The mast of a pallet wrapper is built from a left and a right half, and a trolley runs inside it; 400 right halves are needed a year. From the middle of the mast's front face, x rearward and y to the right, a foot and a cap plate close it 2,502 mm apart; a front plate reaching to y = 100 is welded behind it at x = 2.5, a cover strip reaches to y = 75 in the front opening, a 5 x 25 mm track and a toothed rack are welded to its side at y = 112.5, rollers press on its rear wall at x = 187.5 between y = 89 and 101, and a 40 mm wide neck passes out centrally at the rear. Film pull and overhang bend each half at the foot with about 275 N m, and side rollers push the halves apart with up to 560 N.

The neighbours ask for a long channel with three inner faces, so this half is one 2.5 mm S235 sheet, laser-cut and folded twice. Being open, it lets track and rack be welded in before the mast is closed.

The front lip starts at y = 76, 1 mm outside the cover, and overlaps the front plate by 24 mm for welding. The side is 190 mm deep. The rear wall runs in to y = 25, which leaves the neck 5 mm of play and gives the rollers a flat path. The inside bend radius of 4 mm ends well outside that path.

The side wall alone has 2.5 x 190² / 6 = 15,000 mm³, so 275 N m give 18 MPa. The thickness therefore serves stiffness and welding more than strength. This half has no holes.

The part in build123d (millimetres):

```python
"""Right mast half."""

from functools import cache
from build123d import *

SIDES = (-1, 1)  # left, right
DECK_LOW, DECK_T = 190, 10
DECK_TOP = DECK_LOW + DECK_T
MAST_DEPTH = 190
MAST_HALF = 115
MAST_TOP = 2720
MAST_T = 2.5
MAST_SEAM = 76
MAST_SLOT = 25  # half the slot in the rear face
FOOT_T = 8
CAP_T = 10
MAST_LOW, CAP_LOW = DECK_TOP + FOOT_T, MAST_TOP - CAP_T
MAST_L = CAP_LOW - MAST_LOW


def outline(*corners):
    """A sketch through corners (x, y), or (x, y, radius) where rounded."""
    with BuildSketch(mode=Mode.PRIVATE) as sketch:
        Polygon(*[corner[:2] for corner in corners], align=None)
        for x, y, radius in (corner for corner in corners if len(corner) == 3):
            fillet(sketch.vertices().sort_by_distance((x, y, 0))[0], radius)
    return sketch.sketch


def folded(thickness, radius, *line):
    """The section of a sheet folded along this middle line, with that inside radius."""
    points = [Vector(*point) for point in line]
    ways = [(b - a).normalized() for a, b in zip(points, points[1:])]
    faces = {side: [] for side in SIDES}
    for point, before, after in zip(points, [ways[0], *ways], [*ways, ways[-1]]):
        mitre = Vector(0, 0, 1).cross(before + after) / (1 + before.dot(after))
        turn = before.cross(after).Z
        for side in SIDES:
            corner = point + mitre * (side * thickness / 2)
            faces[side].append((corner.X, corner.Y, radius + thickness * (side * turn < 0)) if abs(turn) > 1e-6 else (corner.X, corner.Y))
    return outline(*faces[-1], *faces[1][::-1])


def mast_half(side):
    front, rear, y = MAST_T / 2, MAST_DEPTH - MAST_T / 2, side * (MAST_HALF - MAST_T / 2)
    return folded(MAST_T, 4, (front, side * MAST_SEAM), (front, y), (rear, y), (rear, side * MAST_SLOT))


@cache
def make_right_mast_half():
    with BuildPart() as part:
        extrude(mast_half(1), MAST_L, dir=(0, 0, 1))
    return part.part


result = make_right_mast_half()
```
